Each wheel unit pushes up on a square seat, held in a grid of four crossing ribs. This is the rib that runs lengthwise. Datum: mid-length, at the deck's underside.
- It is welded between two cross walls, 928 mm apart. Flanges on them, 15 mm thick and flush with the datum level, reach 74 mm inward.
- Two cross ribs, 20 mm thick and 120 mm high, pass at ±160 mm. Their top 60 mm is slotted for yours.
- The seat, 300 mm square and 32 mm thick, is welded to its side; the seat's underside is 125 mm down.
- A cover sheet lies 120 mm down.
- Up to six hoses pass through in a row, 35 mm apart, centred 64 mm down: four of 12 mm, with one of 8 mm at each end.

It carries 31 kN steadily, and about 90 kN when one wheel hangs over a hole. Yearly need: 120.

The cover sheet limits the height to 120 mm, so strength has to come from thickness: 20 mm S355, laser-cut. Slots 20.8 mm wide and 60 mm high in the lower edge drop over the cross ribs, so the grid locates itself for welding.

The lap is the critical place. With only 60 mm of height left there, even 31 kN would make about 390 MPa, above yield. It must be welded up on both sides. With the full section restored, 90 kN makes about 285 MPa; I want that case proof-tested.

The hoses span 183 mm, so they get one rounded slot, 210 x 44 mm. It lies where the seat plate is welded alongside and backs up the lower edge. End notches, 73.5 x 15 mm, clear the flanges.

At 928 mm, exactly the distance between the walls, the rib would have no play to drop in. So each end stops 1 mm short of its wall, which makes the rib 926 mm long; the end welds bridge the gaps.

CAD program (CadQuery, mm):

```python
"""Long rib. x runs along it from mid-length, y is the height above the floor, with the deck's underside at 590, and z goes through the plate."""

import cadquery as cq

DECK_Z = 600
DECK_T = 10
FRAME_TOP = DECK_Z - DECK_T
FLANGE_T = 15
CROSS_FLANGE_W = 160
WEB_T = 12
WELL_HALF = 470
SLOT_PLAY = 0.8
NOTCH_PLAY = 0.5
END_PLAY = 1  # at each end, to drop in between the walls; the weld bridges it
RIB_T = 20
RIB_AT = 160
RIB_Z = 470
TOP_WAY_Z = 526
HOSE_SLOT = (210, 44)

CROSS_NOTCH = (CROSS_FLANGE_W - WEB_T) / 2

length = 2 * (WELL_HALF - END_PLAY) - WEB_T
height = FRAME_TOP - RIB_Z
notch = CROSS_NOTCH - END_PLAY + NOTCH_PLAY

beam = (
    cq.Workplane("XY")
    .center(0, RIB_Z + height / 2)
    .rect(length, height)
    .extrude(RIB_T)
)

end_notches = (
    cq.Workplane("XY")
    .pushPoints([(-length / 2, FRAME_TOP), (length / 2, FRAME_TOP)])
    .rect(2 * notch, 2 * FLANGE_T)
    .extrude(RIB_T)
)

rib_slots = (
    cq.Workplane("XY")
    .pushPoints([(-RIB_AT, RIB_Z), (RIB_AT, RIB_Z)])
    .rect(RIB_T + SLOT_PLAY, height)
    .extrude(RIB_T)
)

hose_slot = (
    cq.Workplane("XY")
    .center(0, TOP_WAY_Z)
    .rect(*HOSE_SLOT)
    .extrude(RIB_T)
    .edges("|Z")
    .fillet(20)
)

result = beam.cut(end_notches).cut(rib_slots).cut(hose_slot)
```
